Design the arm that carries and lifts the scrubber's squeegee. Positions are aft of and above its pivot pin.

- Pivot: 10 mm pin through a block 40 mm wide. A washer under the block starts 17.5 mm ahead of the pin.
- Lifting actuator: eye 39 mm wide on a 10 mm pin, at 180 aft, level with the pivot. It pulls with up to 600 N toward a point 7 aft and 84 up. The squeegee must ride over bumps without moving the actuator, which needs 16 mm of free travel along that line, from 180 aft away from that point.
- Squeegee block: 41 wide, 36 long, centred 233 aft, from 26 below to 18 above. Two M6 bolts cross it at 224 and 242 aft, 7 up. Its pitch must adjust by 6 degrees each way.
- Under that block, from 205 aft, a wide plate 27 below rocks by 2.8 degrees.
- Rubber stops meet the arm's sides about 160 aft.

Wet, with detergent. 300 a year.

All three neighbours are about 40 mm wide and sit in line, so one channel can straddle them. I bend it from 3 mm stainless 304, with 41 mm between the cheeks. It is 270 mm long and 45 high, and the floor ties the cheeks together against the side stops.

The actuator's full pull gives 600 x 0.079 = 47 N m at the pivot, which is 200 N at the squeegee. Over the last 53 mm that bends the arm with only 11 N m.

The actuator's pin runs in slots with 16 mm of travel, laid along its pull. At the rear one bolt has a round hole and the other a slot that lets it move 2 mm up or down; over 18 mm that sets the pitch by 6 degrees. There I cut away the floor and the lowest 10 mm of the cheeks, so that the plate can rock.

The pivot holes are 12 mm, for thin bushes. They are drilled through both cheeks after bending, so that they line up.

CAD program (OpenSCAD, mm):

```openscad
// Squeegee arm. A channel. +y is forward and z = 0 is its underside; the pivot
// pin lies at y = -105, z = 27. At work the actuator's pin stands in the middle
// of its slots, and the squeegee's beam, 290 mm aft of the pivot, floats 30 mm
// up and down; the rear slots set the blades' angle by 6 degrees either way.

$fn = 96;
eps = 0.01;

SIDES = [-1, 1];  // left, right
CLEAR_6 = 6.6;    // clearance hole
BEND_R = 4;       // inner bend radius
BEAM_Z = 50;
BEAM_T = 8;
BEAM_TOP = BEAM_Z + BEAM_T;
MOUNT_T = 5;
SWING_W = 40;
ARM_T = 3;
ARM_BUSH_D = 12;
ARM_PIVOT = [-105, 90];
RAM_EYE = [-112, 174];
ROD_EYE = [-285, 90];
FLOAT_SLOT = 16;
ROLL_Y = -338;
ROLL_BLOCK = [36, 44];
ROLL_GAP = 1;
PITCH_BOLT = [9, 97];
PITCH_SLOT = 2;

RAM_WAY = RAM_EYE - ROD_EYE;
ARM_Z = BEAM_TOP + MOUNT_T;
ARM_W = SWING_W + 1 + 2 * ARM_T;
ARM_TOP = ARM_Z + ROLL_GAP + ROLL_BLOCK[1];
PITCH_BOLTS = [for (s = SIDES) [ROLL_Y + s * PITCH_BOLT[0], PITCH_BOLT[1]]];

rear = ROLL_Y - ROLL_BLOCK[0] / 2 - 2;
front = -88;

// A rectangle with its two lower corners rounded.
module trough(width, bottom, top, radius) {
    hull() {
        for (s = SIDES)
            translate([s * (width / 2 - radius), bottom + radius])
                circle(radius);
        translate([-width / 2, bottom + radius])
            square([width, top - bottom - radius]);
    }
}

// The section of the bent sheet.
module folded() {
    height = ARM_TOP - ARM_Z;
    difference() {
        trough(ARM_W, 0, height, BEND_R + ARM_T);
        trough(ARM_W - 2 * ARM_T, ARM_T, height + eps, BEND_R);
    }
}

module slot(a, b, width) {
    hull()
        for (p = [a, b])
            translate(p) circle(d = width);
}

// Holes through both walls, drawn in y and z.
module side_holes() {
    down = [0, -ARM_Z];
    eye = ROD_EYE + down;
    pitch = PITCH_BOLTS[0] + down;
    pivot = PITCH_BOLTS[1] + down;

    translate(ARM_PIVOT + down) circle(d = ARM_BUSH_D);
    slot(eye, eye - RAM_WAY / norm(RAM_WAY) * FLOAT_SLOT, 10.3);
    slot(pitch - [0, PITCH_SLOT], pitch + [0, PITCH_SLOT], CLEAR_6);
    translate(pivot) circle(d = CLEAR_6);
}

module arm() {
    difference() {
        translate([0, front, 0])
            rotate([90, 0, 0])
                linear_extrude(front - rear)
                    folded();

        // room for the beam to rock
        translate([-ARM_W, rear - eps, -eps])
            cube([2 * ARM_W, ROLL_Y + 32 - rear + eps, 10 + eps]);

        rotate([90, 0, 90])
            linear_extrude(2 * ARM_W, center = true)
                side_holes();
    }
}

arm();
```
